One piece, used at both ends of a stator, keeps the coils off the steel there. It also stops the stator turning in its housing, and at the rear it carries a sensor board. 20,000 a year.

Datum: rotor axis and the stack's end face; angles start at the middle of a slot. Sizes in mm.

- Stack: 49.95 across, bore 27, twelve teeth 3.6 wide. The slots run out to 21 from the axis and are 7.5 wide there.
- Coils: 17 turns of 0.63 wire round each tooth, between 15.2 and 19.5 out, wound by needle over slot paper 0.2 thick, which keeps them off the teeth's sides.
- Rotor magnet: 26 across, passes through.
- Housing: bore 49 at the rear and 50 round the stack, with a groove 3.5 wide reaching 25.75 out, at 180 degrees.
- Sensor board: underside 6.5 off the stack, with 2.2 mm tapping screws at 120 and 240 degrees, 22.1 out, going 4.9 deep.

Coils may reach 80 °C, and wire tension pulls inward and outward on every tooth.

The piece must insulate, hold thread-forming screws and stay stiff under wire tension at 80 °C. Injection-moulded PA6-GF30 does all three, and 20,000 a year pays for the mould.

A plate 1.2 thick follows the teeth. Its bore is 27.6, so it never stands nearer the rotor than the steel does. Skirts 0.9 thick go 2 mm into the slots and centre it on the stack. On each tooth an inner and an outer guard, 3 mm high, keep the turns from sliding off.

A nose 3 wide reaches 25.5 out and runs in the housing's groove with 0.25 mm on each side. Slots and posts lie evenly about the nose's line. Turned over, the piece therefore still meets the groove, and one mould serves both ends.

The posts are 6.5 high with a hole of about 1.7, which ends 0.9 above the stack and leaves the screws clear of the steel. The mould parts at the face on the stack, but within the slots at the plate's upper face, since the inner guards' corners overhang the teeth there by almost 0.2 mm. Skirts, guards and posts have draft away from the parting.

CAD program (CadQuery, mm):

```python
"""Insulator. Lies on the stack's end at z = 0; its skirts go into the slots, and two posts carry the Hall board."""

import math
import cadquery as cq

OUTER_DRAFT = 1
SLOTS = 12
NOSE_W = 3
NOSE_R = 25.5
STATOR_BORE = 27
TOOTH_W = 3.6
SLOT_MOUTH = 2
SHOE_R = 14.3
TOOTH_R = 15
SLOT_R = 21
SLOT_CORNER = 0.5
INSULATOR_D, INSULATOR_T, GUARD_H, GUARD_W, SKIRT_T, SKIRT_H, SKIRT_W = 48.6, 1.2, 3, 5, 0.9, 2, 4.5
POST_R, POST_D, POST_H, POST_HOLE, POST_ANGLES = 22.1, 4.4, 6.5, 1.7, (120, 240)
COIL_FROM = 15.2


def slope(degrees):
    return math.tan(math.radians(degrees))


def polar(radius, degrees):
    return radius * math.cos(math.radians(degrees)), radius * math.sin(math.radians(degrees))


def cone(origin, direction, d, length, draft):
    """A moulded boss or cored hole that stands on the origin and narrows away from it."""
    return cq.Workplane(
        obj=cq.Solid.makeCone(d / 2, d / 2 - length * slope(draft), length, cq.Vector(*origin), cq.Vector(*direction))
    )


def slot_points():
    """One stator slot that lies along +x: (x, y), from inside the bore round and back."""
    half = math.radians(180 / SLOTS)
    flank = lambda x: x * math.tan(half) - TOOTH_W / 2 / math.cos(half)
    upper = [(STATOR_BORE / 2 - 1, SLOT_MOUTH / 2), (SHOE_R, SLOT_MOUTH / 2), (TOOTH_R, flank(TOOTH_R)), (SLOT_R, flank(SLOT_R))]
    return [(x, -y) for x, y in upper] + upper[::-1]


def slotted_disc(d, bore, thickness):
    slot = (
        cq.Workplane("XY")
        .polyline(slot_points())
        .close()
        .extrude(thickness)
        .edges("|Z")
        .filter(lambda e: e.Center().x > SHOE_R + 0.1)
        .fillet(SLOT_CORNER)
    )
    disc = cq.Workplane("XY").circle(d / 2).circle(bore / 2).extrude(thickness)
    for i in range(SLOTS):
        disc = disc.cut(slot.rotate((0, 0, 0), (0, 0, 1), i * 360 / SLOTS))
    return disc


insulator = slotted_disc(INSULATOR_D, STATOR_BORE + 0.6, INSULATOR_T)
slot_ends = (
    cq.Workplane("XY")
    .polarArray(SLOT_R - SKIRT_T / 2, 0, 360, SLOTS)
    .rect(SKIRT_T + 0.2, SKIRT_W)
    .extrude(INSULATOR_T)
)
nose = (
    cq.Workplane("XY", origin=(-NOSE_R, 0, 0))
    .box(NOSE_W, NOSE_W, INSULATOR_T, centered=(False, True, False))
    .edges("|Z")
    .fillet(0.5)
)
skirts = (
    cq.Workplane("XY")
    .workplane(invert=True)
    .polarArray(SLOT_R - SKIRT_T / 2 - 0.1, 0, 360, SLOTS)
    .rect(SKIRT_T, SKIRT_W)
    .extrude(SKIRT_H, taper=OUTER_DRAFT)
)
insulator = insulator.union(slot_ends).union(nose).union(skirts)

# guards that keep the wire on the teeth
for radius, width in ((COIL_FROM - 0.7, GUARD_W - 1), (SLOT_R + 1.2, GUARD_W)):
    guards = (
        cq.Workplane("XY", origin=(0, 0, INSULATOR_T))
        .polarArray(radius, 180 / SLOTS, 360, SLOTS)
        .rect(INSULATOR_T, width)
        .extrude(GUARD_H, taper=OUTER_DRAFT)
    )
    insulator = insulator.union(guards)

for angle in POST_ANGLES:
    x, y = polar(POST_R, angle)
    insulator = insulator.union(cone((x, y, INSULATOR_T), (0, 0, 1), POST_D - 0.1, POST_H - INSULATOR_T, OUTER_DRAFT / 2))
    insulator = insulator.cut(cone((x, y, POST_H), (0, 0, -1), POST_HOLE + 0.05, POST_H - 0.9, OUTER_DRAFT / 2))

result = insulator
```
